One piece must join a sliding deck's arm, its rail carriage and its drive belt. Datum: middle of the carriage's mounting face; y rearward, z up, in mm.
- Carriage: M3 threads, 4 deep, at (±12.5, ±12.5).
- Arm: end face 10 from the carriage, z = -8 to 2; M4 threads at y = ±15, z = -3. The arm is joined before the carriage is.
- Belt: 6 wide, centred 10.5 beyond the carriage face, toward the frame; the frame is 16 beyond. The belt's back lies at z = 31.7. A toothed plate clamps it from below with M3 screws at y = ±5, 3.5 beyond the face.
- Stops: 5 mm pins, 169 apart in y, at z = 35.5; travel 140, with a 2 mm bumper at each end.
- Home sensor: a 3 mm pin at y = -21, z = 41, reaching 12 beyond the face.
- Belt pull: 42 N.
- Room: y = ±29, z = -19 to 48.
- 150 a year.

Belt, stops, sensor and carriage must keep their places to each other, so I mill them into one piece of 6061: a plate 10 x 50 x 62 mm with a jaw on its carriage side. It is anodised.

The plate is screwed from both sides. First, two M4 screws go into the arm from the carriage side; their heads are sunk 4.5 mm, clear of the carriage. Then four M3 screws go in from the arm's side. Their counterbores lie above and below the 10 mm high arm, so a key still reaches them. They enter the carriage by 3.5 mm of its 4 mm thread.

The jaw is 14 mm long and ends 2 mm from the frame. Its underside meets the belt's back. At 6 mm thick and 20 mm wide it sees 42 x 10.5 / (6 x 20² / 6) = 1.1 MPa from the belt. The width follows from the stops: 169 - 5 - 140 - 4 = 20 mm.

The plate rises to z = 45 mm to hold the sensor's pin, pressed into a reamed hole.

CAD program (CadQuery, mm):

```python
"""Lower slider.

x points to the frame, y rearward, z up. The brief's datum, the middle of the
carriage's mounting face, lies at (291, 0, -2) here.
"""

import cadquery as cq

CLEARANCE = {3: 3.4, 4: 4.5}
CAP_HEAD = {3: 5.5, 4: 7}
TIGHT = 0.02
HALF_W = 307
DECK_T = 10
LOWER_Z = 52
SLIDER_X = (281, 291)
RAIL_DROP = 2
BELT_OUT = 6.74
BELT_OFF = 5.5
JAW_HALF = 10
BELT_Z = 75
VANE = (-21, 39)
GUIDE_HOLES = 25

jaw = BELT_Z - LOWER_Z + BELT_OUT
bottom, top = -19, VANE[1] + 4

slider = (
    cq.Workplane("XY", origin=(SLIDER_X[0], 0, bottom))
    .box(SLIDER_X[1] - SLIDER_X[0], 2 * (abs(VANE[0]) + 4), top - bottom, centered=(False, True, False))
)

# the belt is clamped under this jaw
slider = slider.union(
    cq.Workplane("XY", origin=(SLIDER_X[1], 0, jaw))
    .box(HALF_W - 2 - SLIDER_X[1], 2 * JAW_HALF, 6, centered=(False, True, False))
)

# Carriage screws, with their heads sunk in the arm's side, where the plane rail_side lies
rail_side = cq.Plane(origin=(SLIDER_X[0], 0, -RAIL_DROP), xDir=(0, -1, 0), normal=(-1, 0, 0))
slider = (
    slider.copyWorkplane(cq.Workplane(rail_side))
    .rarray(GUIDE_HOLES, GUIDE_HOLES, 2, 2)
    .cboreHole(CLEARANCE[3], CAP_HEAD[3] + 0.5, 3.5)
)

# Arm screws, with their heads sunk in the jaw side
slider = (
    slider.copyWorkplane(cq.Workplane("YZ", origin=(SLIDER_X[1], 0, 0)))
    .pushPoints([(-15, -DECK_T / 2), (15, -DECK_T / 2)])
    .cboreHole(CLEARANCE[4], CAP_HEAD[4] + 0.5, 4.5)
)

# Clamp screws, down through the jaw
slider = (
    slider.copyWorkplane(cq.Workplane("XY", origin=(HALF_W - BELT_OFF - 7, 0, jaw + 6)))
    .pushPoints([(0, -5), (0, 5)])
    .hole(CLEARANCE[3])
)

# Tight hole for the vane
slider = (
    slider.copyWorkplane(cq.Workplane("YZ", origin=(SLIDER_X[1], 0, 0)))
    .pushPoints([VANE])
    .hole(3 - TIGHT)
)

result = slider
```
